- Task: hang a warning lamp under a hollow sensor boom.
- Datum: the lamp's stud, x toward the boom's nose.
- Lamp: 0.8 kg, held by one upright M8 stud, 8 mm long. Its centre of mass is about 70 mm below the seat.
- Boom walls: 6 mm steel, with inner faces at y = ±55. The lamp's seat is flush with their lower edges.
- The nose sheet's inner face is 36 mm ahead of the stud at this height.
- Shocks reach 10 g when the truck crosses floor joints.
- The space behind stays open for cables.
- One per truck, 120 trucks a year.

One short stud carries the lamp, so the thread decides the thickness. At 8 mm the plate uses the stud's full length, and no nut has to be reached inside the boom.

The plate is laser-cut from S235, drilled and tapped. It is 110 mm wide, fits between the walls and is welded to both. Along the boom it runs from 40 mm behind the stud to 25 mm ahead of it. That leaves 11 mm to the nose sheet for welding and paint, and keeps the boom open behind for cables.

At 10 g the lamp pulls sideways with about 80 N at 70 mm, or 5.6 N m. Half of that on each side of the stud bends the 57 x 8 mm that the hole leaves with 4.6 MPa. A thinner plate would be strong enough, but would hold less thread.

The part in FreeCAD (millimetres):

```python
"""Boom floor."""

import FreeCAD as App
import Part
from FreeCAD import Vector

Z = Vector(0, 0, 1)
BOOM_HALF = 55


def block(x, y, z):
    """A box between two values on each axis."""
    return Part.makeBox(x[1] - x[0], y[1] - y[0], z[1] - z[0], Vector(x[0], y[0], z[0]))


floor = block((-40, 25), (-BOOM_HALF, BOOM_HALF), (0, 8))
floor = floor.cut(Part.makeCylinder(8 / 2, 8, Vector(0, 0, 0), Z))

result = floor
Part.show(result)
```
